A display case for toy cars needs a clear door that keeps dust out. It is used indoors, and 100,000 are made a year. Sizes in mm from the middle of the seam: x right, y back, z up.
- Body's front: 189 × 169, corners R5. Its lip is 1.3 high, 186.6 × 166.6 at the foot, with 15° flanks.
- Hinges: axis x −99, y 0. Lugs leave gaps 10 long, centred at z ±54.5, for 2 mm pins.
- The door folds back beside the left wall, x −94.5.
- Latch: a 45° cone on the right side, base 4.5 across at x 95.2, y 7.56, z 0, height 1.11.
- Shelves have slots at x 89 to 92, to y 6.2, z ±79.
- Above 55 g, the empty case tips over when open.
- One finger opens it with 3 to 15 N. A child may pull a corner with up to 7 N.

The 55 g limit comes first: a 189 × 169 mm pane of crystal polystyrene weighs about 40 g at 1.2 mm, and the whole door 43 g. It is one injection moulding, gated on a pad in the middle.

A 1 mm rim goes over the lip with 0.2 mm of play. The door is 3 mm deep, less than the 4.5 mm from axis to wall, so it folds back. Knuckles 9.5 mm long turn freely on the pins in 2.15 mm bores.

The latch tab tapers from 1 to 0.8 mm, and its hole snaps over the cone with a catch of 0.75 mm. On a stiff root that would strain it by 0.9 %. The rim is therefore left out over 32 mm, so that the pane bends as well; I expect about 0.3 %, to be tested. A rib 1 mm thick and 7 mm high carries a corner pull past that gap and runs out toward the corners.

CAD program (FreeCAD, mm):

```python
"""Door."""

import FreeCAD as App
import Part
from FreeCAD import Vector
from math import radians, sqrt, tan

WIDTH, HEIGHT = 189, 169
DOOR_DEPTH = 3
WALL = 2.5  # the body's walls, and its back
PANE = 1.2  # the door is so light that the empty case stands with it open at any angle
CORNER_R, EDGE_R, ROOT_R = 5, 1, 0.4
DRAFT = 0.5
GATE_D, GATE_H = 4.5, 0.3  # gate pad in the middle of the door
EJECTOR_D, EJECTOR_H, EJECTOR_X = 3.5, 0.1, 91  # ejector pads inside the door, at the hinges
DOOR_RIM, DOOR_RIM_DRAFT = 1, 5
RECESS = DOOR_DEPTH - PANE
BARREL_D, BARREL_L, LUG_L = 6, 20, 5
HINGE_OUT, HINGE_PITCH = 4.5, 109
HINGE_X = -WIDTH / 2 - HINGE_OUT
HINGE_ZS = (HINGE_PITCH / 2, -HINGE_PITCH / 2)
END_PLAY = 0.5  # above each knuckle, which rests on the lug below it
KNUCKLE_L = BARREL_L - 2 * LUG_L - END_PLAY
KNUCKLE_ZS = [z - END_PLAY / 2 for z in HINGE_ZS]
KNUCKLE_BORE = 2.15
PAD_T = 0.7
TAB_H, TAB_L, TAB_R, TAB_TAPER, TAB_HOLE, HOLE_Y = 23, 15, 3, 2, 4.5, 7
TAB_T, TAB_END_T, TAB_ROOT_R = 1, 0.8, 0.8  # thickness at root and tip
TAB_FOOT, TAB_FOOT_R = 25, 1.5  # the tab stands on an ear of the pane, with round inside corners
TAB_PLAY, LEAD_IN = 0.2, 0.3
NOTCH_L, NOTCH_SLOPE = 32, 45
TAB_X = WIDTH / 2 + PAD_T + TAB_PLAY
TAB_ROOT, TAB_TIP = -RECESS, TAB_L - DOOR_DEPTH
FLANK = 45
RIB_L, RIB_H, RIB_T, RIB_SLOPE = 158, 7, 1, 7
RIB_PLAY = 1  # to the right wall, and in the shelves' slots
RIB_X = WIDTH / 2 - WALL - RIB_PLAY - RIB_T / 2
LATCH_EJECTOR_X = RIB_X - EJECTOR_D  # the ejector pad at the latch stands beside the rib


def rounded_outline(y, corners):
    """Closed wire at a height y, with right-angled corners given as (x, z, radius)."""
    points = [Vector(x, y, z) for x, z, _ in corners]
    arcs = []
    for i, (_, _, r) in enumerate(corners):
        p = points[i]
        back = (points[i - 1] - p).normalize() * r
        ahead = (points[(i + 1) % len(points)] - p).normalize() * r
        arcs.append((p + back, p + (back + ahead) * (1 - sqrt(0.5)), p + ahead))
    edges = []
    for i, (start, middle, end) in enumerate(arcs):
        edges.append(Part.LineSegment(arcs[i - 1][2], start).toShape())
        if corners[i][2] > 0:
            edges.append(Part.Arc(start, middle, end).toShape())
    return Part.Wire(edges)


def door_outline(depth):
    """Outline of the door with the tab's foot, drawn in by the draft at a depth."""
    inset = depth * tan(radians(2 * DRAFT))
    x, z, r = WIDTH / 2 - inset, HEIGHT / 2 - inset, CORNER_R - inset
    foot_x = TAB_X + TAB_T + RECESS * tan(radians(2 * DRAFT)) - inset
    foot_z, foot_r = TAB_FOOT / 2 - inset, TAB_FOOT_R + inset
    return rounded_outline(-depth, [
        (foot_x, -foot_z, 0), (foot_x, foot_z, 0), (x, foot_z, foot_r),
        (x, z, r), (-x, z, r), (-x, -z, r), (x, -z, r),
        (x, -foot_z, foot_r),
    ])


def recess_outline(depth):
    """Outline of the hollow, drawn in by the rim's draft at a depth."""
    inset = DOOR_RIM + depth * tan(radians(DOOR_RIM_DRAFT))
    x, z, r = WIDTH / 2 - inset, HEIGHT / 2 - inset, CORNER_R - inset
    return rounded_outline(-depth, [(x, z, r), (-x, z, r), (-x, -z, r), (x, -z, r)])


def prism(points, direction):
    """Prism on a polygon."""
    return Part.Face(Part.makePolygon([*points, points[0]])).extrude(direction)


def bottom_edges(shape):
    """Edges of the face with the lowest y."""
    return min(shape.Faces, key=lambda face: face.CenterOfMass.y).Edges


def edges_at(shape, points):
    """Edges that have their middle at one of the points."""
    return [
        edge for edge in shape.Edges
        if any(edge.CenterOfMass.distanceToPoint(p) < 0.01 for p in points)
    ]


def knuckle(z):
    """Hinge knuckle, with its web in front of the seam."""
    r = BARREL_D / 2
    web = HINGE_OUT + WALL - ROOT_R
    origin = Vector(HINGE_X, 0, z - KNUCKLE_L / 2)
    lines = Part.makePolygon([
        origin + Vector(0, -r, 0), origin + Vector(web, -r, 0),
        origin + Vector(web, 0, 0), origin + Vector(r, 0, 0),
    ])
    arc = Part.Arc(
        origin + Vector(r, 0, 0), origin + Vector(-r, 0, 0), origin + Vector(0, -r, 0)
    )
    body = Part.Face(Part.Wire(lines.Edges + [arc.toShape()])).extrude(Vector(0, 0, KNUCKLE_L))
    return body.cut(Part.makeCylinder(KNUCKLE_BORE / 2, KNUCKLE_L, origin))


# Outline with the tab's foot, which the draft brings flush with the tab at its root
door = Part.makeLoft([door_outline(0), door_outline(DOOR_DEPTH)], True, True)
door = door.makeFillet(EDGE_R, bottom_edges(door))

# Hinge knuckles
for z in KNUCKLE_ZS:
    door = door.fuse(knuckle(z))

# Hollowed to a pane with a rim
recess = Part.makeLoft([recess_outline(0), recess_outline(RECESS)], True, True)
recess = recess.makeFillet(ROOT_R, bottom_edges(recess))
door = door.cut(recess)

# Gap in the door's rim at the tab. Its ends slope, so that they don't notch the pane.
notch_end = NOTCH_L / 2 - RECESS / tan(radians(NOTCH_SLOPE))
notch = prism([
    Vector(0, 0, -NOTCH_L / 2), Vector(0, 0, NOTCH_L / 2),
    Vector(0, -RECESS, notch_end), Vector(0, -RECESS, -notch_end),
], Vector(WIDTH, 0, 0))
door = door.cut(notch)

# Gate pad and ejector pads
gate_pad = Part.makeCylinder(GATE_D / 2, GATE_H, Vector(0, -DOOR_DEPTH, 0), Vector(0, -1, 0))
door = door.fuse(gate_pad)
for x, z in [(LATCH_EJECTOR_X, 0), *[(-EJECTOR_X, z) for z in KNUCKLE_ZS]]:
    door = door.fuse(
        Part.makeCylinder(EJECTOR_D / 2, EJECTOR_H, Vector(x, -RECESS, z), Vector(0, 1, 0))
    )

# Rib: its section with rounded roots, trimmed to run out toward the corners
rib_top = RIB_T / 2 - RIB_H * tan(radians(DRAFT))
rib_foot = RIB_T / 2 + RIB_PLAY
rib = prism([
    Vector(RIB_X + x, -RECESS + y, -RIB_L / 2) for x, y in [
        (-rib_foot, -PANE), (rib_foot, -PANE), (rib_foot, 0), (RIB_T / 2, 0),
        (rib_top, RIB_H), (-rib_top, RIB_H), (-RIB_T / 2, 0), (-rib_foot, 0),
    ]
], Vector(0, 0, RIB_L))
rib = rib.makeFillet(ROOT_R, edges_at(rib, [
    Vector(RIB_X - RIB_T / 2, -RECESS, 0), Vector(RIB_X + RIB_T / 2, -RECESS, 0),
]))
rib_end = RIB_L / 2 - RIB_H / tan(radians(RIB_SLOPE))
rib_trim = prism([
    Vector(0, -RECESS, -RIB_L / 2), Vector(0, RIB_H - RECESS, -rib_end),
    Vector(0, RIB_H - RECESS, rib_end), Vector(0, -RECESS, RIB_L / 2),
], Vector(WIDTH, 0, 0))
door = door.fuse(rib.common(rib_trim))

# Latch tab: its section, trimmed to a tapered outline with round roots and a hole
outer = TAB_X + TAB_T
inner = outer - TAB_END_T
tab = prism([
    Vector(x, y, -TAB_FOOT / 2) for x, y in [
        (WIDTH / 2 - WALL, -DOOR_DEPTH), (outer, TAB_ROOT), (outer, TAB_TIP),
        (inner + LEAD_IN, TAB_TIP), (inner, TAB_TIP - LEAD_IN / tan(radians(FLANK))),
        (TAB_X, TAB_ROOT), (WIDTH / 2 - WALL, TAB_ROOT),
    ]
], Vector(0, 0, TAB_FOOT))
tab = tab.makeFillet(TAB_ROOT_R, edges_at(tab, [Vector(TAB_X, TAB_ROOT, 0)]))
taper = tan(radians(TAB_TAPER))
tip_z = TAB_H / 2 - (TAB_TIP - TAB_ROOT) * taper
root_z = TAB_H / 2 + TAB_ROOT_R
tab_trim = prism([
    Vector(0, y, z) for y, z in [
        (TAB_ROOT - PANE, -root_z), (TAB_ROOT, -root_z), (TAB_ROOT, -TAB_H / 2), (TAB_TIP, -tip_z),
        (TAB_TIP, tip_z), (TAB_ROOT, TAB_H / 2), (TAB_ROOT, root_z), (TAB_ROOT - PANE, root_z),
    ]
], Vector(WIDTH, 0, 0))
tab_trim = tab_trim.makeFillet(TAB_ROOT_R, edges_at(tab_trim, [
    Vector(WIDTH / 2, TAB_ROOT, -TAB_H / 2), Vector(WIDTH / 2, TAB_ROOT, TAB_H / 2),
]))
tab_trim = tab_trim.makeFillet(TAB_R, edges_at(tab_trim, [
    Vector(WIDTH / 2, TAB_TIP, -tip_z), Vector(WIDTH / 2, TAB_TIP, tip_z),
]))
tab_hole = Part.makeCylinder(TAB_HOLE / 2, WIDTH, Vector(0, HOLE_Y, 0), Vector(1, 0, 0))
door = door.fuse(tab.common(tab_trim).cut(tab_hole))

result = door.removeSplitter()
Part.show(result)
```
